- A cap over a turning encoder hub: it keeps loose leads off the hub, and dust off the glass disc below.
- Datum: the top of the ring-shaped circuit board to which the part is fixed, on the hub's axis.
- Board: 1.6 mm thick, with a 25 mm bore. Components stand close round the bore.
- Hub: a ring magnet 20 mm across reaches 2.4 mm above the datum. An M4 screw head, 7 mm across, reaches 6.9 mm.
- The screw is put in and tightened after the part is in place. The opening is then closed by a stuck-on film, 15 mm across.
- Room above: 14.9 mm to the cover, shared with four 1 mm leads that cross over the part.
- A pulse coil beside the magnet must not be disturbed.
- 4,000 rpm; about 100 °C.
- 10,000 a year.

Metal near the magnet would disturb the pulse coil, and the air is near 100 °C, so the guard is moulded in PPS-GF40.

A spigot, 24.8 mm across, centres it in the board's 25 mm bore. It is 1.4 mm long, so it ends inside the board's thickness and nothing stands out below. A brim, 26.6 mm across and 1 mm thick, rests on the board and takes the glue. It covers only 0.8 mm round the bore, which leaves the space to the components.

The cap is 9.2 mm high with a 1.2 mm roof. That leaves 1.1 mm over the screw's head and 5.7 mm under the cover for the leads. The magnet has about 1.2 mm of air all round.

An 8 mm hole in the roof passes the 7 mm screw head. The flat round it is wide enough for the 15 mm film. The roof's edge is rounded by 2 mm, so the leads do not chafe, and the walls lean 1° to leave the mould.

The model, in CadQuery:

```python
"""Hub guard. A cap in the board's bore: it keeps the encoder's leads off the turning hub, and dust off the disc. The hub's screw goes in through its roof."""

import math
import cadquery as cq

DRAFT_OUT = 1
BOARD_BORE = 25
GUARD_H = 9.2
GUARD_WALL = 1.2
GUARD_BRIM = 26.6
GUARD_SPIGOT = 1.4
GUARD_HOLE = 8


def lean(height, draft):
    return height * math.tan(math.radians(draft))


outside, brim, slope = BOARD_BORE / 2 - 0.1, GUARD_BRIM / 2, lean(1, DRAFT_OUT)
inside, roof = outside - GUARD_WALL + 0.1, GUARD_H - GUARD_WALL
guard = (
    cq.Workplane("XZ")
    .polyline([(inside, -GUARD_SPIGOT), (outside - 0.3, -GUARD_SPIGOT), (outside, 0.3 - GUARD_SPIGOT), (outside, 0), (brim, 0), (brim, 1), (outside, 1),
               (outside - slope * GUARD_H, GUARD_H), (GUARD_HOLE / 2, GUARD_H), (GUARD_HOLE / 2, roof), (inside - slope * GUARD_H, roof)])
    .close()
    .revolve(360, (0, 0, 0), (0, 1, 0))
)
for level, radius in ((GUARD_H, 2), (roof, 2 - GUARD_WALL)):
    guard = (
        guard.edges("%CIRCLE")
        .filter(lambda e: abs(e.Center().z - level) < 0.01 and e.radius() > inside - 0.5)
        .fillet(radius)
    )

result = guard
```
